One pin joins the tilt cylinder of a glass lifter to a rocker and a pair of links. 150 are needed a year.

Stack along the pin, from its middle outward on each side:
- cylinder eye to 20 mm;
- link from 20.5 to 35.5 mm, with a bronze bush;
- rocker plate from 36 to 48 mm.

All bores are 25 mm. The cylinder pulls with 40 kN in use, and can push with 62 kN if the head is driven onto the ground; links and rocker share the reaction. The links and the eye turn on the pin, slowly and greased. One end is closed by a 38 mm cap, 5 mm thick, with an M10 screw. A depot must be able to drive the pin out from one side. Outdoor use.

Worst for bending would be the rocker plates, the outermost parts, taking all the load. Half the 62 kN push, 31 kN, then acts over 32 mm, from the middle of the half eye to the middle of the plate. That is 0.99 kN m; over the 1.53 cm³ of a 25 mm pin it gives about 650 MPa. S355 would yield, so the pin is 42CrMo4, turned, hardened and ground. The hard surface also suits the bronze bushes.

The shank is 0.06 mm under 25 mm, to turn freely and hold a film of grease. It is 96.5 mm long, 0.5 mm more than the stack, so tightening the cap cannot pinch the joint.

A 39 mm head, 5 mm thick, stops one end. The other has an M10 thread 20 mm deep for the cap's screw, and a 1 mm chamfer to lead it through the bores. With the cap off, it drives out toward the head. Zinc plating protects the ends.

The part in build123d (millimetres):

```python
"""Eye pin. Its head bears at z = 0 and the shank runs down from there; the middle of the joint is at z = -48.25."""

import math
from typing import NamedTuple
from build123d import *

RUN = 0.06
PITCH = {3: 0.5, 4: 0.7, 5: 0.8, 6: 1, 8: 1.25, 10: 1.5, 12: 1.75, 16: 2, 20: 2.5}
PIN_D = 25
ROCKER_Y = 36
ROCKER_T = 12


class Lobe(NamedTuple):
    """A circle that an outline wraps round."""
    x: float
    y: float
    r: float


def polar(r, degrees):
    return r * math.cos(math.radians(degrees)), r * math.sin(math.radians(degrees))


def heading(a, b):
    return math.degrees(math.atan2(b[1] - a[1], b[0] - a[0]))


def shifted(a, b):
    return a[0] + b[0], a[1] + b[1]


def outline(*points):
    """A face through sharp corners (x, y), rounded corners (x, y, r) and lobes."""
    if sum(a[0] * b[1] - b[0] * a[1] for a, b in zip(points, points[1:] + points[:1])) < 0:
        points = points[::-1]
    runs = []
    for a, b in zip(points, points[1:] + points[:1]):
        ra, rb = (c.r if isinstance(c, Lobe) else 0 for c in (a, b))
        angle = heading(a, b) + math.degrees(math.asin((ra - rb) / math.dist(a[:2], b[:2])))
        runs.append([Vector(*shifted(a, polar(ra, angle - 90))), Vector(*shifted(b, polar(rb, angle - 90))), Vector(*polar(1, angle))])
    for k, c in enumerate(points):
        if len(c) == 3 and not isinstance(c, Lobe):
            setback = c[2] * math.tan(math.radians(runs[k - 1][2].get_angle(runs[k][2])) / 2)
            runs[k - 1][1] -= runs[k - 1][2] * setback
            runs[k][0] += runs[k][2] * setback
    edges = []
    for k, (start, end, _) in enumerate(runs):
        if (start - runs[k - 1][1]).length > 1e-6:
            edges.append(Edge.make_tangent_arc(runs[k - 1][1], runs[k - 1][2], start))
        edges.append(Edge.make_line(start, end))
    return Face(Wire(edges))


def spin(*profile, axis=Plane.XY, mode=Mode.ADD):
    """Revolves (radius, length) corners about the normal of a plane."""
    revolve(axis.location * Plane.XZ.location * outline(*profile), Axis(axis.origin, axis.z_dir), mode=mode)


def rod(d, start, end, mode=Mode.ADD):
    way = Vector(end) - Vector(start)
    add(Solid.make_cylinder(d / 2, way.length, Plane(start, z_dir=way)), mode=mode)


def drill(d, start, end):
    rod(d, start, end, Mode.SUBTRACT)


def tap(d, start, way, depth, pitch=None):
    """A blind thread, with its core drilled three pitches deeper."""
    pitch, start, way = pitch or PITCH[d], Vector(start), Vector(way)
    drill(d, start, start + way * depth)
    drill(round(d - pitch, 1), start, start + way * (depth + 3 * pitch))


EYE_GRIP = 2 * (ROCKER_Y + ROCKER_T) + 0.5
d = PIN_D
grip = EYE_GRIP
play = RUN
head_d = None

r, head = (d - play) / 2, (head_d or d + 14) / 2
with BuildPart() as part:
    spin((0, 5), (head - 1, 5), (head, 4), (head, 0), (r, 0), (r, 1 - grip), (r - 1, -grip), (0, -grip))
    tap(10, (0, 0, -grip), (0, 0, 1), 20)

result = part.part
```
